Job: carry a servomotor's torque into the first stage of a robot's reducer. Two robot axes use it, so 800 a year are needed.

Distances from the motor's flange face (mm):

- Motor shaft Ø32, 58 long, with a key 10 wide standing 3 above the shaft from 10 to 48, and an M8 thread 19 deep in its end.
- A radial seal for Ø48 runs on the pinion from 56 to 62.
- Three planet gears from 84 to 100: module 2.5, 60 teeth, profile shift −0.3, 90 from the axis.
- A bonded sealing washer for M8, Ø14 and 1 thick, lies between the pinion's end and the head of its screw.
- The pinion is fitted to the motor first and then passes through the seal.
- Peak torque 100 N m, up to 4,500 rpm, in oil.

On a 90 mm centre distance, 60 planet teeth of module 2.5 leave 12 for the pinion. So few would be undercut; a profile shift of +0.3 prevents that and matches the planets.

The teeth are 20 mm wide, so they overlap the 16 mm planets by 2 mm at each end. Each planet takes 100 / 0.015 / 3 = 2.2 kN, which asks for hard flanks on a tough core: 16MnCr5, hobbed, case-hardened and ground.

The teeth measure 36.5 mm over their tips, so they pass the Ø48 seal freely. The sleeve behind them is Ø48 and gives the lip its running surface.

Between sleeve and teeth a neck of Ø24.75, just under the root, lets a small hob run out. With its 9 mm screw hole it sees 34 MPa in torsion.

The keyway ends in a turned groove at the bottom of the bore, where the slotting tool runs out. One M8 × 60 draws the pinion onto the shaft's end. The bonded washer under its head keeps oil out of the screw hole, from which it could creep along the keyway to the motor.

The part in FreeCAD (millimetres):

```python
"""Main pinion."""

import math
import FreeCAD as App
import Part
from FreeCAD import Vector

CLEAR = {3: 3.4, 4: 4.5, 5: 5.5, 6: 6.6, 8: 9, 10: 11, 12: 13.5, 16: 17.5, 20: 22, 24: 25}
Z = Vector(0, 0, 1)

# Motor shaft
shaft, shaft_l, key, key_up, end_screw = 32, 58, 10, 3, 8

# Pinion
sleeve, sleeve_end, length, width = 48, 66, 102, 20
module, teeth, shift = 2.5, 12, 0.3
PINION_START, BACKLASH, KEY_RUN_OUT = 6, 0.15, 8
KEY_PLAY = 0.07  # keyways are D10, the sliding fit of DIN 6885


def polar(r, angle):
    return Vector(r * math.cos(math.radians(angle)), r * math.sin(math.radians(angle)), 0)


def turned(profile):
    """A profile of (radius, height), revolved about Z."""
    points = [Vector(r, 0, z) for r, z in profile]
    face = Part.Face(Part.makePolygon(points + points[:1]))
    return face.revolve(Vector(0, 0, 0), Z, 360)


def gear(module, teeth, shift=0):
    """Involute teeth, 20 degrees; one tooth lies on +X."""
    pitch, pressure = module * teeth / 2, math.radians(20)
    base, tip, root = pitch * math.cos(pressure), pitch + module * (1 + shift), pitch - module * (1.25 - shift)
    thick = module * (math.pi / 2 + 2 * shift * math.tan(pressure)) - BACKLASH

    def half(r):
        a = math.acos(min(base / r, 1))
        return math.degrees(thick / (2 * pitch) + math.tan(pressure) - pressure - math.tan(a) + a)

    start = max(base, root)
    radii = [start + (tip - start) * f for f in (0, 0.12, 0.35, 0.65, 1)]

    def flank(a, hand):
        curve = Part.BSplineCurve()
        curve.interpolate([polar(r, a + hand * half(r)) for r in radii])
        involute = curve.toShape()
        if start > root:
            return [Part.makeLine(polar(root, a + hand * half(root)), polar(start, a + hand * half(start))), involute]
        return [involute]

    edges, step = [], 360 / teeth
    for a in (k * step for k in range(teeth)):
        edges += flank(a, -1)
        edges.append(Part.Arc(polar(tip, a - half(tip)), polar(tip, a), polar(tip, a + half(tip))).toShape())
        edges += flank(a, 1)[::-1]
        edges.append(Part.Arc(polar(root, a + half(root)), polar(root, a + step / 2), polar(root, a + step - half(root))).toShape())
    return Part.Face(Part.Wire(edges))


def root_d(module, teeth, shift=0):
    return module * (teeth - 2.5 + 2 * shift)


keyway_r = shaft / 2 + key_up + 0.3
keyway_w = key + KEY_PLAY
run_out_d = 2 * keyway_r + 1

neck = root_d(module, teeth, shift) - 0.5
r, bore = sleeve / 2, shaft / 2
body = turned([(bore + 0.5, PINION_START), (r, PINION_START), (r, sleeve_end - 3), (r - 1, sleeve_end), (neck / 2, sleeve_end), (neck / 2, length),
               (0, length), (0, shaft_l), (bore, shaft_l), (bore, PINION_START + 0.5)])
toothed = gear(module, teeth, shift).translated(Vector(0, 0, length - width)).extrude(Z * width)
part = body.fuse(toothed).removeSplitter()

screw_hole = Part.makeCylinder(CLEAR[end_screw] / 2, length)
keyway = Part.makeBox(keyway_r, keyway_w, shaft_l - KEY_RUN_OUT, Vector(0, -keyway_w / 2, 0))
run_out = Part.makeCylinder(run_out_d / 2, KEY_RUN_OUT, Vector(0, 0, shaft_l - KEY_RUN_OUT))
part = part.cut(screw_hole).cut(keyway).cut(run_out)

result = part.removeSplitter()
Part.show(result)
```
